A helical pinion at the end of a long shaft must keep its distance from the bearing behind it. Design the piece that sits between them and turns with the shaft.

- Shaft: 25.4 mm diameter, chromed, plain in this stretch.
- Bearing: inner ring 36 mm outside diameter. Its end face is the datum.
- Pinion: its rear face lies 45.7 mm from the datum. The bore's lead-in opens to 27.4 mm there, and a keyway 8 mm wide cuts the face out to 16 mm from the axis.
- Axial thrust from the teeth: up to 1.34 kN, either way, at peak torque.
- A fixed plate passes 36.5 mm from the shaft's axis. On it stands the foot of the bearing's housing, which reaches 4.7 mm past the datum toward the pinion, 26.5 mm from the axis.
- It slides on by hand before the pinion is pressed on. Coolant reaches it.
- 40 a year.

The distance fixes the length, 45.7 mm, and a plain sleeve does the rest. It is turned from S235 bar and blackened, because paint on the end faces would spoil the length.

The bore is 25.6 mm, 0.2 mm over the shaft, so the sleeve slides on by hand without scratching the chrome. Outside it is 34 mm: smaller than the bearing's inner ring, so it touches only what turns with it, and well clear of the fixed plate and, by 9.5 mm, of the housing's foot.

With 0.5 mm chamfers and the pinion's lead-in, the narrower contact is a ring from 27.4 to 33 mm, less 20 mm2 for the pinion's keyway: about 245 mm2. At 1.34 kN that is 5.5 MPa, so soft steel is enough and hardening would buy nothing.

The model, in CadQuery:

```python
"""Wrist spacer."""

import cadquery as cq

WRIST_PINION_WIDTH = 40
WRIST_PINION_Y = 155
WRIST_BLOCK_Y = 255
SMALL_SHORT = 14.3
WRIST_SPACER = (34, 25.6, WRIST_BLOCK_Y - SMALL_SHORT - WRIST_PINION_Y - WRIST_PINION_WIDTH)


def ring(outside, bore, length, edge=0.5):
    return (
        cq.Workplane("XY")
        .circle(outside / 2)
        .circle(bore / 2)
        .extrude(length)
        .edges("%CIRCLE")
        .chamfer(edge)
    )


result = ring(*WRIST_SPACER)
```
